- Carries the whole weight of a glass lifter and its pane from a lifting lug at mid-length into two columns.
- The columns are 50.8 mm square, with inner faces 157.2 mm apart.
- The lug is 12.7 mm thick. It stands on the top face and reaches down the front face.
- Load: 970 kg, so 9.5 kN, acting 20 mm behind and 70 mm above the crosspiece's centre. The pull leans up to 12° forward.
- After joining, the whole frame passes through liquid baths; no liquid may stay inside.
- Outdoor use.
- 40 a year.

The pull acts 20 mm off the middle plane, so the piece is twisted as well as bent. A closed tube handles twist far better than a flat bar. I choose S355 rectangular tube, 38.1 mm wide and 63.5 mm high with 4 mm walls, sawn to 157.2 mm to fit between the columns.

Taken as simply supported, it bends with 9.5 kN × 157 mm / 4 = 373 N·m, about 33 MPa, and the pull forward adds some 10 MPa. The twist is 9.5 kN × (20 × cos 12° + 70 × sin 12°) = 324 N·m, half to each side, and gives about 10 MPa of shear. The tall side stands upright because the load does.

The columns shut both ends, so the underside has two 8 mm holes, each 16 mm from an end. They let bath liquid in and out. Both lie at one height, so the frame must be tipped from side to side as it is lifted out: air then enters by the higher hole while liquid leaves by the lower.

CAD program (CadQuery, mm):

```python
"""Crosspiece. z runs along it from one column's face to the other's; y is up and x points to the front."""

import cadquery as cq

SOCKET = 50.8
SOCKET_R = 6
UPRIGHT_X = 104
LEG_WALL = 4
CLEAR_SPAN = 2 * UPRIGHT_X - SOCKET
CROSS_H = 63.5
CROSS_W = 38.1

CROSSPIECE_HOLES = [(0, z) for z in (16, CLEAR_SPAN - 16)]  # vents and drains for plating
w = CROSS_W
h = CROSS_H
wall = LEG_WALL
r = SOCKET_R
length = CLEAR_SPAN
holes = CROSSPIECE_HOLES

bore = cq.Workplane("XY").rect(w - 2 * wall, h - 2 * wall).extrude(length).edges("|Z").fillet(r - wall)
part = cq.Workplane("XY").rect(w, h).extrude(length).edges("|Z").fillet(r).cut(bore)
drills = cq.Workplane("XZ", origin=(0, -h / 2, 0)).pushPoints(holes).circle(8 / 2).extrude(-6)

result = part.cut(drills)
```
